Needed: 8,000 a year of the toothed piece that locks a reversible ratchet wrench in either direction. It floats, without a pivot. Datum: gear axis, handle along +x, heights from the head's middle plane.

- Gear: 72 right-angled teeth on a 7.15 mm pitch radius, heights −1.8 to 2.5. It is pushed in from below after this piece, with a 0.3 mm chamfer leading.
- Pocket: round wall of radius 5.2 about x = 6; floor at −2.05 at its highest, roof at 2.6 with a 0.38 corner radius.
- Plunger: round nose of radius 1.2 at height 0.2. Its centre is 2.65 from a lever axis at x = 12.3, 45° to either side of the line to the gear. It can retreat 1.4, and must be able to cross while this piece is jammed.
- Drive: 50 N m through the teeth, either way. Load must pull the teeth into mesh.
- Return: it must click freely against a few newtons of spring force.
- Light oil.

A back rounder than its pocket makes the wedge. Its radius is 4.65 mm against the wall's 5.2 mm, so it touches at one place, 53 degrees round. The thrust then meets the pitch circle at 42 degrees to the radius. Above 45 the right-angled teeth would climb out.

The teeth carry 50 / 0.00715 = 7.0 kN, 0.5 kN each if all fourteen share it evenly. The worst will carry more, so the piece is wrought 42CrMo4, hardened to about 51 HRC. Tooth tips have a 0.08 mm radius and roots 0.05 mm.

The notch for the plunger has flanks 120 degrees apart and a 3 mm radius between them, so the nose can slide across. It leaves 1.6 mm of steel behind the tooth roots.

One outline runs through the 4.6 mm thickness, so the piece is milled and its open teeth broached. Because it floats, nothing is ground. A chamfer under the teeth lets the gear push it aside, and one on the back clears the roof's corner radius.

The part in CadQuery (millimetres):

```python
"""Pawl, in its middle position; jammed, it stands turned 4 degrees about the gear's axis, to either side.

The gear's axis is z and the handle runs along +x. z = 0 is the pawl's underside, 2.1 below the head's middle plane.
"""

from math import cos, pi, radians, sin, tan
import cadquery as cq

LEVER_X = 12.3
POCKET_X, POCKET_R = 6, 5.2  # the pawl's crescent pocket: it thrusts at 42 degrees, under the 45 at which the teeth would climb
EDGE = 0.3
TEETH, PITCH_R, GEAR_D, ROOT_R = 72, 7.15, 14.55, 0.05
PITCH = 360 / TEETH
VEE = pi * PITCH_R / TEETH / 2  # from the pitch circle to where two right-angled flanks meet
THROW = 45
PLUNGER_D = 2.4
REACH = 2.65  # from the lever's axis to the centre of the plunger's nose, with the pawl wedged
WEDGED = 4
PAWL_TEETH = 14
BACKLASH = 0.02
PAWL_T = 4.6
BACK_X = 6.35
TIP_R = 0.08
LEAD_R = PITCH_R + 0.2  # the chamfer under its teeth starts here
NOTCH_ANGLE, NOTCH_R, HORN_R = 30, 3, 0.4  # the nose can cross this notch while a tight fastener holds the pawl wedged


def polar(r, angle):
    return cq.Vector(r * cos(radians(angle)), r * sin(radians(angle)), 0)


BACK_R = POCKET_R - (polar(BACK_X, WEDGED) - cq.Vector(POCKET_X, 0, 0)).Length
NOSE = polar(LEVER_X, -WEDGED) - polar(REACH, -THROW - WEDGED)
NOTCH_X = NOSE.x - NOSE.y * tan(radians(NOTCH_ANGLE)) - PLUNGER_D / 2 / cos(radians(NOTCH_ANGLE))


def teeth(pitch_r, inner, outer):
    """Right-angled teeth all round, with radii at their inner and outer corners."""
    points = [polar(pitch_r + VEE * (-1) ** k, k * PITCH / 2) for k in range(2 * TEETH)]
    return (
        cq.Workplane("XY")
        .polyline(points)
        .close()
        .extrude(PAWL_T)
        .edges("|Z")
        .filter(lambda e: polar(e.Center().x, 0).Length >= 0 and (e.Center().x ** 2 + e.Center().y ** 2) ** 0.5 < pitch_r)
        .fillet(inner)
        .edges("|Z")
        .filter(lambda e: (e.Center().x ** 2 + e.Center().y ** 2) ** 0.5 > pitch_r)
        .fillet(outer)
    )


def pawl_gaps():
    return teeth(PITCH_R + BACKLASH, TIP_R, ROOT_R)


def pawl_blank():
    """The pawl before its teeth are cut, about the gear's axis: a crescent with a notch in its back."""
    apex, end = cq.Vector(NOTCH_X, 0, 0), PAWL_TEETH * PITCH / 2
    notch = (
        cq.Workplane("XY")
        .polyline([apex, apex + polar(GEAR_D, NOTCH_ANGLE - 90), apex + polar(GEAR_D, 90 - NOTCH_ANGLE)])
        .close()
        .extrude(PAWL_T)
        .edges("|Z")
        .edges("<X")
        .fillet(NOTCH_R)
    )
    return (
        cq.Workplane("XY")
        .polyline([(0, 0), polar(GEAR_D, -end), polar(GEAR_D, end)])
        .close()
        .extrude(PAWL_T)
        .cut(cq.Workplane("XY").circle(PITCH_R - VEE).extrude(PAWL_T))
        .intersect(cq.Workplane("XY").center(BACK_X, 0).circle(BACK_R).extrude(PAWL_T))
        .cut(notch)
        .edges("|Z")
        .edges(">X")
        .fillet(HORN_R)
    )


lead = cq.Solid.makeCone(LEAD_R, LEAD_R - 1, 1)
back = cq.Solid.makeCone(
    BACK_R - EDGE + 2 * PAWL_T, BACK_R - EDGE, 2 * PAWL_T, pnt=cq.Vector(BACK_X, 0, -PAWL_T)
)

result = (
    pawl_blank()
    .cut(pawl_gaps())
    .cut(cq.Workplane(obj=lead))  # the gear pushes it back on the way in
    .intersect(cq.Workplane(obj=back))  # the chamfer on its back clears the radius round the roof
)
```
